A 40 mm servo motor drives a 75-tooth wheel through an HTD belt of 3 mm pitch, 9 mm wide, and the ratio must be 5:1. We need the small pulley on the motor.

Distances are from the motor's mounting face. The 8 mm shaft is 25 mm long, with a flat 3.5 mm from the axis that starts at 5 mm. An 8 mm bracket covers the first 8 mm. The belt runs centred at 22 mm, and its back stands 1.2 mm above the teeth. The wheel, 70.6 mm away, has a flange only on the side away from the motor, so this pulley must guide the belt's other edge. Peak torque is 0.38 N m, reversing, at 1,600 rpm. Yearly need: 600.

The ratio fixes 15 teeth: a pitch diameter of 14.32 mm and 13.56 mm over the tips. Peak belt pull is 0.38 / 0.00716 = 53 N. The belt wraps about 132° of the pulley, so some five teeth share it, and aluminium 6061 is enough.

Below the grooves the diameter is 11.16 mm. Over an 8 mm bore that leaves a 1.6 mm wall, too thin for a set screw. So the M4 screw goes in a separate hub, 18 mm in diameter and 7 mm long, on the motor's side. The hub's shoulder rises 1 mm above the belt's back and is also the missing belt guide.

The hub starts 1.5 mm clear of the bracket, and its screw lands on the flat at 13 mm. Beyond the hub come 11 mm for the belt, 9.5 mm of them toothed, and the last 2.5 mm overhang the shaft's end.

The piece is turned and reamed, and the grooves are then milled with 0.3 mm tip radii. They cannot run square into the hub's shoulder: a cutter that forms groove and tip radii is 2.7 mm across and would leave the last 1.3 mm rounded up, just where the shoulder guides the belt. So a relief 1.5 mm wide lies beside the shoulder, turned down to 11 mm diameter; that leaves a 1.5 mm wall over the bore, and at least 7.5 mm of the belt's width on the teeth.

CAD program (FreeCAD, mm):

```python
"""Motor pinion. z = 0 is the hub's end, 9.5 mm from the motor's mounting face; z points away from the motor."""

import math
import FreeCAD as App
import Part
from FreeCAD import Vector

RIGHT = Vector(1, 0, 0)
UP = Vector(0, 0, 1)

LEAD_IN = 0.5
PINION_TEETH = 15
PINION_D = 13.56
FINE_GROOVE, FINE_DEPTH = 2, 1.2
FINE_TIP = 0.3
TEETH_W = 11
RELIEF_W, RELIEF_D = 1.5, 11  # beside the pinion's shoulder, where the groove cutter runs out
HUB_D = 18
HUB_L = 7
SHAFT_D = 8
SET_SCREW = 4  # M4, on the shaft's flat; it goes in with threadlocker


def barrel(d, z0, z1):
    return Part.makeCylinder(d / 2, z1 - z0, Vector(0, 0, z0))


def grooved(count, outside, width, depth, tip, z0, z1):
    """Round-bottomed belt grooves, between teeth with rounded tips."""
    radius = outside / 2
    groove_r = width / 2
    groove = Vector(radius - depth + groove_r, 0, 0)

    # centre of the tip's rounding, tangent to the outside and to the groove
    reach = radius - tip
    x = (reach**2 + groove.x**2 - (groove_r + tip)**2) / (2 * groove.x)
    centre = Vector(x, math.sqrt(reach**2 - x**2), 0)
    outward = centre / reach
    inward = (groove - centre) / (groove_r + tip)
    between = outward + inward
    between.normalize()

    low = centre + inward * tip
    mid = centre + between * tip
    high = centre + outward * tip

    def mirrored(p):
        return Vector(p.x, -p.y, 0)

    pitch = 2 * math.pi / count
    start = math.atan2(high.y, high.x)
    tip_mid = Vector(radius * math.cos(pitch / 2), radius * math.sin(pitch / 2), 0)
    tip_end = Vector(radius * math.cos(pitch - start), radius * math.sin(pitch - start), 0)

    one = [
        Part.Arc(mirrored(high), mirrored(mid), mirrored(low)).toShape(),
        Part.Arc(mirrored(low), Vector(groove.x - groove_r, 0, 0), low).toShape(),
        Part.Arc(low, mid, high).toShape(),
        Part.Arc(high, tip_mid, tip_end).toShape(),
    ]
    edges = [e.rotated(Vector(), UP, i * 360 / count) for i in range(count) for e in one]
    teeth = Part.Face(Part.Wire(edges))
    return teeth.translated(Vector(0, 0, z0)).extrude(Vector(0, 0, z1 - z0))


def bore_with_set_screw(length, hub, z):
    r = SHAFT_D / 2
    bore = barrel(SHAFT_D, 0, length).multiFuse([
        Part.makeCone(r + 0.3, r, 0.3),
        Part.makeCone(r, r + 0.3, 0.3, Vector(0, 0, length - 0.3)),
    ])
    screw = Part.makeCylinder(SET_SCREW / 2, hub / 2, Vector(0, 0, z), RIGHT)
    return [bore, screw]


def make_motor_pinion():
    part = Part.makeCone(HUB_D / 2 - LEAD_IN, HUB_D / 2, LEAD_IN).multiFuse([
        barrel(HUB_D, LEAD_IN, HUB_L),
        barrel(RELIEF_D, HUB_L, HUB_L + RELIEF_W),
        grooved(PINION_TEETH, PINION_D, FINE_GROOVE, FINE_DEPTH, FINE_TIP, HUB_L + RELIEF_W, HUB_L + TEETH_W),
    ]).removeSplitter()
    for tool in bore_with_set_screw(HUB_L + TEETH_W, HUB_D, HUB_L / 2):
        part = part.cut(tool)
    return part.removeSplitter()


result = make_motor_pinion()
Part.show(result)
```
